On a tracked carrier, this piece joins a side rail to the side plate that holds the sprocket shaft's bearing. It passes beside the moving track.

Measure from the shaft axis and the track's middle plane. The rail's underside is 152 mm above the shaft, and the rail spans 112.5 to 137.5 mm from the middle. The side plate's face is at 76 mm. The track's edge runs at 100 mm, give or take the 4 mm that the track floats each way on its sprocket, and its inner surface wraps the shaft at 125 mm radius. Four M12 bearing bolts sit on a 92 mm square round the shaft, heads toward this piece, and a socket must reach them once this piece is in place.

It carries 2 kN downward from the rail, including bumps, in mud and stones. No deck joint lands here. We need 600 a year, and nobody will have to take this piece off.

The load path has to step round the track: down outside its edge, then inward to the plate within its loop. One folded channel does that. It is 2 mm S235, laser cut, bent twice, welded to rail and plate, and powder coated with the frame.

The web is 166 mm wide and flush with the rail's far face. Beside the track's upper run the flanges are only 25 mm deep, which leaves 12.5 mm to the track's edge, and 8.5 mm when the track has floated fully toward this piece. From 68 mm above the shaft downward they reach the full 61.5 mm to the plate. Their lower corners lie 83 mm along and 82 mm below the shaft, 117 mm out, so 8 mm remains to the track.

At the narrow section the area is about 424 mm². With the rail's load 9 mm off its centroid, 2 kN gives roughly 30 MPa, so 2 mm is enough. Four 30 mm holes in the web let the socket through to the bearing bolts.

The part in CadQuery (millimetres):

```python
"""Drive leg. Its origin is under the rail's far face, 152 mm straight above the level of the shaft axis; x points away from the track, and z up."""

import cadquery as cq

DRIVE_Z = 258
PLATE_U = 76
TUBE_W = 25
TUBE_H = 50
FRAME_U, FRAME_Z = 137.5, 460
UNDER_Z = FRAME_Z - TUBE_H
LEG_T = 2
CASE_W = 166
CASE_Z = DRIVE_Z - 82
UCF_BOLT = 46


def leg_channel(width, knee_z, web_z, foot_z, t=LEG_T):
    """A channel that hangs from the rail; below the track's upper run its flanges reach in to the side plate."""
    reach = FRAME_U - PLATE_U
    knee, web, foot = (z - UNDER_Z for z in (knee_z, web_z, foot_z))
    base = cq.Workplane("XY", origin=(-reach, 0, foot))
    outside = base.box(reach, width, -foot, centered=(False, True, False)).edges("|Z and >X").fillet(2 * t)
    inside = base.box(reach - t, width - 2 * t, -foot, centered=(False, True, False)).edges("|Z and >X").fillet(t)
    side = (
        cq.Workplane("XZ")
        .polyline([(1, 0), (-TUBE_W, 0), (-TUBE_W, knee + 6), (-TUBE_W - 6, knee), (-reach, knee), (-reach, foot), (-16, foot), (-2 * t - 1, web), (1, web)])
        .close()
        .extrude(width, both=True)
    )
    return outside.cut(inside).intersect(side)


spanner_holes = (
    cq.Workplane("YZ", origin=(0, 0, DRIVE_Z - UNDER_Z))
    .rarray(2 * UCF_BOLT, 2 * UCF_BOLT, 2, 2)
    .circle(30 / 2)
    .extrude(TUBE_W, both=True)
)  # for the socket spanner

leg = leg_channel(CASE_W, DRIVE_Z + 68, CASE_Z + 10, CASE_Z).cut(spanner_holes)

result = leg
```
